Below the lens of a cloth-cutting laser we need a nozzle that guides the beam and blows air at the cut. Heights are above the table.

The lens, 20 mm across and 2 mm thick, must be held with its underside at 64.5 mm, pressed up against a shoulder. The holder around it has a 20.1 mm bore that ends at 58 mm. At 61 mm a 2.5 mm air passage opens into this bore from the rear, and an M3 set screw comes in from the front.

The beam is up to 7 mm wide at the lens and focuses 63.5 mm below the lens's middle. The air, at 0.15 MPa, also has to keep smoke off the lens. The cloth's clamp passes with its top at 13 mm. A hood hangs round holder and nozzle, 41 mm wide inside from front to rear. Raised, it reaches from 51 to 92 mm; for a cut it drops by 35 mm. The lens is cleaned often, so removal must be quick. Yearly need: 300.

All but one hole and one flat is round about the beam, so I turn the nozzle from 6061 bar. Aluminium is light on the holder and carries heat away.

A 20 mm spigot slides into the holder, and its rim carries the lens. The collar below it is 26 mm across and stops 0.3 mm short of the holder. That way the spigot reaches the lens and the collar never seats first. The hood leaves only 7.5 mm in front of the collar and behind it, so the fingers hold the tip, which stands 11 mm out of the raised hood.

Under the lens the bore is 14 mm wide, which makes a small air chamber. At 51.6 mm it has narrowed to 6 mm. There the beam is 7 x (1 - 13.9/63.5) = 5.5 mm wide, so it passes. The tip ends at 40 mm, 27 mm above the clamp.

One 2.2 mm hole goes through the rear wall at 61 mm and takes in the air. Opposite, the spigot has a flat for the set screw, 0.5 mm deep, from the collar up to 63.5 mm. Above it the rim stays whole for the lens. The screw's end sits square on the flat, which turns the hole towards the air passage. Loosening that one screw by a turn and a half, or 0.75 mm, frees nozzle and lens.

A hole right across, with the screw's tip in its front end, would save the flat, but it would not keep the lens pressed up. The screw pushes only sideways, and its tip draws such a hole level with itself, so a hole 0.1 mm too high leaves the lens 0.1 mm loose. On the flat the screw locks the nozzle at whatever height the lens stops it, and the fingers push the nozzle up while the screw is tightened.

Quick removal also needs a change to the hood. The raised hood covers the screw. The lowered one, with its top at 57 mm, frees the screw but keeps the hand out, and nozzle and lens drop to the table. So I ask the hood's designer for a 6 mm hole through its front wall, in line with the screw when raised. For a cut that hole comes down to 61 - 35 = 26 mm, where it would let laser light out towards the operator. So a steel keyhole cover, 1 mm thick and 14 mm wide, must hang over it from a screw in the hood's wall, and fall shut by itself when the key is drawn out. Then, with the machine off and the hood propped on a 50 mm block, one hand holds the tip while the other turns the key. Without that hole and its cover, removal is not quick.

The part in CadQuery (millimetres):

```python
"""Nozzle."""

import cadquery as cq

LENS_Z = 64.5
AIR_Z = 61


def nozzle_blank():
    return (
        cq.Workplane("XZ")
        .polyline([(3, 40), (5.5, 40), (13, 54), (13, 57.7), (10, 57.7), (10, LENS_Z), (7, LENS_Z), (7, 54), (3, 51.6)])
        .close()
        .revolve(360, (0, 0, 0), (0, 1, 0))
    )


bore = cq.Workplane("XZ", origin=(0, 0, AIR_Z)).circle(2.2 / 2).extrude(-11)
flat = cq.Workplane("XY", origin=(0, -9.5 - 1, 57.7)).box(8, 1, 5.8, centered=(True, False, False))

result = (
    nozzle_blank()
    .cut(bore)  # through the rear wall only
    .cut(flat)  # flat for the set screw, which locks the nozzle at the height where the lens stops it
)
```
